- Works in the oil-filled balancing cylinder of a heavy robot arm.
- Barrel bore 90 mm, with 469 mm clear between the ends. The arm's movement, with a crash into its end stop, uses 403 mm of travel.
- The rod is Ø50. Its end has a shoulder, then a Ø40 spigot 18 mm long with an O-ring, then an M36×2 thread with 29 mm of full thread.
- Oil is on the rod side only, at up to 215 bar. The other side is dry and vented.
- Available seal: 90 × 80 × 10, polyurethane. Available guide tape: 9.7 × 1.5 mm.
- 400 needed a year.

Oil pressure tries to pull the piston off its rod. The oil gets past the rod's shoulder as far as the O-ring, so it acts on the ring between Ø40 and Ø90: 21.5 MPa × 5105 mm² = 110 kN. The M36×2 thread takes it. Spread over 29 mm of thread that is 33 MPa at the major diameter, so plain C45 will do.

- The travel leaves 66 mm for the piston. At 56 mm it keeps about 10 mm in hand, shared between the ends.
- The body is Ø89.5 and never touches the barrel. Two guide tapes in Ø87 grooves carry it, one on each side of the seal, 34 mm apart.
- The seal has a groove Ø80 × 10 between them.
- A Ø40 bore fits the rod's spigot, so the O-ring stops oil from creeping along the thread. Its mouth is chamfered to let the ring in.
- Two Ø8 holes in the dry face take a pin spanner.

Everything but these holes is round, so it is turned.

The part in build123d (millimetres):

```python
"""Piston."""

import math
from typing import NamedTuple
from build123d import *

CUT = Mode.SUBTRACT
Z = Plane.XY


def polar(r, angle, about=(0, 0)):
    return (about[0] + r * math.cos(math.radians(angle)), about[1] + r * math.sin(math.radians(angle)))


def circle_of(r, count, start=0, about=(0, 0)):
    return [polar(r, start + 360 * k / count, about) for k in range(count)]


class Holes(NamedTuple):
    """Holes in the face at `level` above the plane `on`; `way` is the side that the face looks to. A tapped hole has d at its thread's size."""
    on: Plane
    level: float
    way: int
    at: list
    d: float
    depth: float
    thread: float = 0
    pitch: float = 0
    reamed: bool = False
    sink: float = 0

    def places(self, lift=0.0):
        return [self.on.location * Pos(u, v, self.level + self.way * lift) * Rot(0 if self.way > 0 else 180, 0, 0) for u, v in self.at]

    @property
    def drill(self):
        return round(self.d - self.pitch + 0.001, 1)


BORE = 90
PISTON = 56
PISTON_THREAD = (36, 2, 36)
ROD_SPIGOT = (40, 18)
PISTON_SEAL = (80, 23, 10)
GUIDE_RINGS = [(87, z, 9.7) for z in (6, 40.3)]


def section_of(profile):
    """A closed outline of (radius, height) or (radius, height, corner radius) points."""
    face = Face(Wire.make_polygon([(p[0], 0, p[1]) for p in profile]))
    for r, z, corner in (p for p in profile if len(p) == 3):
        face = face.fillet_2d(corner, [min(face.vertices(), key=lambda v: math.hypot(v.X - r, v.Z - z))])
    return face


def turned(profile, on=Z, mode=Mode.ADD, start=0, arc=360):
    """A profile revolved about the normal of `on`."""
    revolve(section_of(profile).moved(on.location * Rot(0, 0, start)), Axis(on.origin, on.z_dir), arc, mode=mode)


def drill(*patterns):
    """Drills, and taps at the major diameter, each pattern; the drill's point is 118 degrees."""
    for h in patterns:
        r = h.drill / 2
        thread = [(h.d / 2, 0), (h.d / 2, -h.thread), (r, -h.thread)] if h.thread else [(r, 0)]
        mouth = [(h.sink / 2, 0), (h.d / 2, (h.d - h.sink) / 2)] if h.sink else thread[:1]
        tool = Solid.revolve(section_of([(0, 0), *mouth, *thread[1:], (r, -h.depth), (0, -h.depth - 0.6 * r)]), 360, Axis.Z)
        add([tool.moved(place) for place in h.places()], mode=CUT)


def bolted(profile, *patterns):
    with BuildPart() as piece:
        turned(profile)
        drill(*patterns)
    return piece.part


def grooved(r, *grooves):
    """The points of grooves (diameter, from, width) in a length of radius r."""
    return [p for d, z, width in grooves for p in ((r, z), (d / 2, z), (d / 2, z + width), (r, z + width))]


PISTON_R = BORE / 2 - 0.25  # it runs on its guide rings, clear of the barrel
PISTON_PROFILE = [(PISTON_THREAD[0] / 2, 0), (PISTON_R - 1, 0), (PISTON_R, 1), *grooved(PISTON_R, GUIDE_RINGS[0], PISTON_SEAL, GUIDE_RINGS[1]), (PISTON_R, PISTON - 1), (PISTON_R - 1, PISTON),
                  (ROD_SPIGOT[0] / 2 + 0.8, PISTON), (ROD_SPIGOT[0] / 2, PISTON - 2.5), (ROD_SPIGOT[0] / 2, PISTON - ROD_SPIGOT[1] - 0.5), (PISTON_THREAD[0] / 2, PISTON - ROD_SPIGOT[1] - 0.5)]
SPANNER_HOLES = Holes(Z, 0, -1, circle_of(30, 2), 8, 10)

result = bolted(PISTON_PROFILE, SPANNER_HOLES)
```
